In a vacuum gripper for 30 kg floor tiles, one level member joins the frame above to four spring-mounted cup feet below, and carries the valves and sensors between them.

From its centre:
- Four sloping struts, 28 mm thick, land on top at (±180, ±180), with M8 threads at (±176, ±176).
- Four rubber mounts, 68 mm square, press flat against the underside at (±198, ±198). Each has three M6 threads, 26 mm out from its middle both ways, at every corner but the inner one.
- On top: a box on M4 posts at (±120, ±110), and valve, sensor and distribution units with M4 screws. Below: a press box on posts at (±105, ±105) and a vacuum reservoir, its hose passing at (70, 60).
- A distance sensor at X -42 looks down at the tile beyond Y 180.
- It hangs at the end of an arm, so every gram counts. 200 a year.

Everything mounts on a flat face, so it is a flat plate: 6061, 8 mm thick, cut by laser, then drilled, tapped and anodised.

The load is small. Each foot takes a quarter of 294 N, and its mount's centre is only 31 mm from the strut's screw. The screws set the thickness. The rubber mounts press against the heads of the strut screws, so these must be flush; an M8 countersink is 4.5 mm deep and leaves 3.5 mm of metal beneath it. The M4 threads for posts and units get 8 mm, eleven turns, so no nuts are needed.

The outline is a 350 mm square with an ear at each corner, reaching 234 mm from the centre, just past the rubber mounts. Between the ears the edge stays at 175 mm, which leaves the distance sensor its view. A full square of 468 mm would block it and weigh 4.7 kg instead of 3.3 kg. A 16 mm hole passes the reservoir's hose.

The part in build123d (millimetres):

```python
"""Lower plate."""

import math
from types import SimpleNamespace as Sizes
from build123d import *

def sin(degrees):
    return math.sin(math.radians(degrees))


def cos(degrees):
    return math.cos(math.radians(degrees))


def grid(us, vs):
    """Spots in rows and columns."""
    return [(u, v) for u in us for v in vs]


def both(size, middle=0.0):
    """The two places at this distance from a middle."""
    return (middle - size, middle + size)


def around(centre, spots):
    return [(centre[0] + u, centre[1] + v) for u, v in spots]


def corners(at):
    return [(at, at), (-at, at), (-at, -at), (at, -at)]


def swung(p, angle):
    """The point p turned about the origin."""
    return (p[0] * cos(angle) - p[1] * sin(angle), p[0] * sin(angle) + p[1] * cos(angle), *p[2:])


CLEAR = {3: 3.4, 4: 4.5, 5: 5.5, 6: 6.6, 8: 9, 10: 11, 12: 13.5}
SUNK_HEAD = {5: (11.2, 3), 6: (13.44, 4), 8: (17.92, 5)}  # ISO 10642
HUB = Sizes(wide=56, long=156, high=26, ports=grid((-14, 14), (-50, -25, 0, 25, 50)), trunk=1, heavy=6, screws=(-71, 71), spots=((200, -40, 0), (640, -57, 90), (55, 45, 0)))
GRIPPER = Sizes(drop=430, top=170, top_t=12, plate_z=-335, plate_t=8, plate=175, ear=(150, 234), strut=28, strut_top=62, strut_foot=180, strut_screw=4)
FOOT = Sizes(at=198, block=68, high=30, holes=26, under=34, t=10, cup_at=212, cup=120, tail=100, vibrator=75)
TOOL_BOX = Sizes(size=(280, 260), high=72, posts=grid((-120, 120), (-110, 110)), plug=(-15, 70), hub=(0, -50), valve=(70, 60), notch=98)
PRESS_BOX = Sizes(side=250, posts=corners(105), post=75, pad=10, pad_side=190)
RESERVOIR = Sizes(at=(-20, -35), d=60, long=160, drop=35, screws=grid([0], both(40)))
RANGER_AT = (-42, 153)
CUT = Mode.SUBTRACT


def outline(points, plane=Plane.XY, corner=fillet):
    """A polygon; a third number at a point rounds or chamfers that corner."""
    if sum(a[0] * b[1] - b[0] * a[1] for a, b in zip(points, [*points[1:], points[0]])) < 0:
        points = points[::-1]
    with BuildSketch(plane) as sketch:
        Polygon(*[p[:2] for p in points], align=None)
        for p in points:
            if len(p) > 2 and p[2]:
                corner(sketch.vertices().sort_by_distance((p[0], p[1], 0))[0], p[2])
    return sketch.sketch


def prism(points, start, end, plane=Plane.XY, mode=Mode.ADD):
    """An outline, extruded along the plane's normal."""
    extrude(outline(points, plane.offset(start)), end - start, dir=plane.z_dir, mode=mode)


def rod(d, start, end, spots=((0, 0),), plane=Plane.XY, mode=Mode.ADD):
    """Round bosses along the plane's normal."""
    with BuildSketch(plane.offset(start)) as sketch:
        with Locations(*spots):
            Circle(d / 2)
    extrude(sketch.sketch, end - start, dir=plane.z_dir, mode=mode)


def drill(d, start, end, spots=((0, 0),), plane=Plane.XY):
    """Holes; one of a thread's own diameter is tapped."""
    rod(d, start, end, spots, plane, CUT)


def sunk(thread, top, deep, spots=((0, 0),), plane=Plane.XY):
    """Countersunk clearance holes, down from the height top."""
    head, shank = SUNK_HEAD[thread][0], CLEAR[thread]
    for at in spots:
        turned((0, 1), (head + 2, 1), (shank, (shank - head) / 2), (shank, -deep), (0, -deep), plane=Plane(plane.location * Pos(*at, top)), mode=CUT)


def turned(*points, plane=Plane.XY, corner=chamfer, mode=Mode.ADD):
    """A profile of (diameter, height[, chamfer]), revolved about the plane's normal."""
    half = Plane(plane.origin, plane.x_dir, -plane.y_dir)
    revolve(outline([(p[0] / 2, *p[1:]) for p in points], half, corner), Axis(plane.origin, plane.z_dir), mode=mode)


ISOLATOR_TOP = [(FOOT.holes, FOOT.holes), (FOOT.holes, -FOOT.holes), (-FOOT.holes, FOOT.holes)]
UPSIDE_DOWN = Plane.XY.rotated((180, 0, 0))


def tool_unit_screws():
    return around(RANGER_AT, grid(both(30), [0])) + around(TOOL_BOX.hub, grid(HUB.screws, [0])) + around(TOOL_BOX.valve, grid(both(38), [0]))


a, (b, c), t = GRIPPER.plate, GRIPPER.ear, GRIPPER.plate_t
ear = [(a, b - 30, 10), (c, b + 10, 6), (c, c, 6), (b + 10, c, 6), (b - 30, a, 10)]
with BuildPart() as part:
    prism([swung(p, k) for k in range(0, 360, 90) for p in ear], 0, t)
    sunk(8, 0, t, corners(GRIPPER.strut_foot - GRIPPER.strut_screw), UPSIDE_DOWN)
    drill(CLEAR[6], 0, t, [swung(p, k) for k in range(0, 360, 90) for p in around((FOOT.at, FOOT.at), ISOLATOR_TOP)])
    drill(4, 0, t, TOOL_BOX.posts + PRESS_BOX.posts + tool_unit_screws() + around(RESERVOIR.at, RESERVOIR.screws))
    drill(16, 0, t, [TOOL_BOX.valve])  # for the hose to the reservoir

result = part.part
```
